This is the last bar of a display leopard's front leg, from wrist to toes. With the wrist as datum and x toward the paw, an M3 screw at (0, 0) clamps a bush to it, on which the forearm swings through about 99°. A folding rod's journal, 4.95 mm across and 2.3 mm long, turns in it at (-6.4, 7.7). At (28, 0) an M3 bolt carries a separate toe on each side, reaching 16 mm further; this bar supplies the matching middle toe. Forearm and rod lie on opposite sides, with 3.3 mm between their faces. Someone may pull the toe with 5 N in any direction. The kit sells 200 a year with two front legs, so 400 are needed.

The journal's 2.3 mm length fixes the thickness at 2 mm, with play to swing. A sideways pull is then the worst case, since it bends the bar across its thin direction.

In aluminium 5052 the bar tapers from 8.5 mm wide at the wrist to 6.6 mm at the paw. A 2.2 mm slot along it saves weight where the foot moves fastest. The weakest section is at the slot's wrist end, where 5.8 mm of width remains. There 5 N on a 37 mm lever gives about 47 MPa, a quarter of the yield.

A short heel carries the folding rod's hole, 5 mm and reamed because it turns. The wrist and paw holes are 3.2 mm, since screws clamp there. The middle toe grows out of the same outline, so the paw needs two loose toes instead of three. Laser cutting gives all this in one flat piece.

The model, in CadQuery:

```python
"""Fore foot."""

import math
import cadquery as cq


def polar(length, angle):
    return cq.Vector(length * math.cos(math.radians(angle)), length * math.sin(math.radians(angle)))


def heading(start, end):
    return math.degrees(math.atan2((end - start).y, (end - start).x))


BAR_T = 2
M3_CLEAR = 3.2
PIVOT_D = 5  # tightened to 0.6 N m, the bush's end bears 130 MPa, under half of its yield
EYE_R = 4.25
BLEND_R = 1.5
FORE = dict(foot=28, foot_tendon=polar(10, 130))
BONE_SLOT_W = 2.2
TOE = [((0, 0), 4.2), ((8, 0.8), 3.4), ((15, -2.6), 0.9)]


def chain(*knots):
    """Round-ended tapered bars through knots of (place, radius)."""
    bars = cq.Workplane("XY")
    for (a, a_r), (b, b_r) in zip(knots, knots[1:]):
        way, flare = heading(a, b), math.degrees(math.acos((a_r - b_r) / (b - a).Length))
        a1, a2, b1, b2 = (p + polar(r, way + s * flare) for p, r in ((a, a_r), (b, b_r)) for s in (1, -1))
        bar = (
            cq.Workplane("XY")
            .moveTo(a1.x, a1.y)
            .lineTo(b1.x, b1.y)
            .threePointArc(b + polar(b_r, way), b2)
            .lineTo(a2.x, a2.y)
            .threePointArc(a - polar(a_r, way), a1)
            .close()
            .extrude(BAR_T)
        )
        bars = bars.union(bar) if bars.vals() and isinstance(bars.val(), cq.Shape) else bar
    return bars


leg = FORE

ankle, paw, heel = cq.Vector(0, 0), cq.Vector(leg["foot"], 0), leg["foot_tendon"]
foot = chain((heel, EYE_R), (ankle, EYE_R), (paw, 3.3))
foot = foot.union(chain(*[(paw + cq.Vector(*p), r) for p, r in TOE]))

# the inside corners where bars and eyes run into each other: ankle, paw above and below, under the toe
corners = [(2.04, 4.18), (25.52, 3.39), (25.52, -3.39), (36.13, -2.64)]
foot = (
    foot.edges("|Z")
    .filter(lambda e: any(math.hypot(e.Center().x - x, e.Center().y - y) < 0.3 for x, y in corners))
    .fillet(BLEND_R)
)

result = (
    foot.faces(">Z")
    .workplane(origin=(0, 0, 0))
    .pushPoints([(paw.x / 2, 0)])
    .slot2D(paw.x - 2 * 7 + BONE_SLOT_W, BONE_SLOT_W)
    .cutThruAll()
    .pushPoints([(0, 0), (paw.x, 0)])
    .hole(M3_CLEAR)
    .pushPoints([(heel.x, heel.y)])
    .hole(PIVOT_D)
)
```
